- At each pole of a desk globe, this piece ties the frame to a fixed 4 mm axle that passes through it.
- Datum: the hoop's centre, with distances along the axle.
- Two ends of 4.5 mm hoop wire meet the piece from opposite sides. The wire spans 95.5 to 100 mm and will be cut to suit the piece's width. The joint must bear the hoop's load.
- Inner end at 91 mm: a steel tube, 5.5 mm outside and 4.3 mm bore, its outer edge chamfered by 0.1 mm, butts against it. Round that tube turns a plastic hub, 5.8 mm bore and 8 mm outside, which rests on the same end with up to 31 N.
- Outer end: an M4 dome nut, 7 mm across flats, clamps with 750 N and needs spanner room.
- Gold-coloured; 60,000 a year.

This is a plain length of mild steel tube, 7 mm outside with a 1.3 mm wall. The wall is thick enough to take an arc weld on its side. The tube's own 4.4 mm bore clears the axle by 0.4 mm, so nothing is drilled.

The 7 mm outside matches the nut's flats. At the inner end it leaves a ring outside the 5.5 mm spacer tube, and the plastic hub runs on that. The clamp load gives 750/23.3 = 32 MPa in the wall and about 110 MPa where the spacer tube bears on the end.

At 13 mm long, the sleeve stands 4.5 mm inside the hoop wire and 4 mm outside it. This keeps the weld off the thrust end and gives the spanner room.

The piece is sawn and then tumbled, because a burr on the inner end would cut into the hub. It is plated with the welded frame.

CAD program (FreeCAD, mm):

```python
"""Sleeve. Z=0 is its inner end, 91 mm from the hoop's centre; Z runs outward along the axle."""

import FreeCAD as App
import Part
from FreeCAD import Vector

SLEEVE_D = 7
SLEEVE_L = 13
SLEEVE_WALL = 1.3  # the tube's own bore clears the axle

outer = Part.makeCylinder(SLEEVE_D / 2, SLEEVE_L)
bore = Part.makeCylinder(SLEEVE_D / 2 - SLEEVE_WALL, SLEEVE_L)

result = outer.cut(bore)
Part.show(result)
```
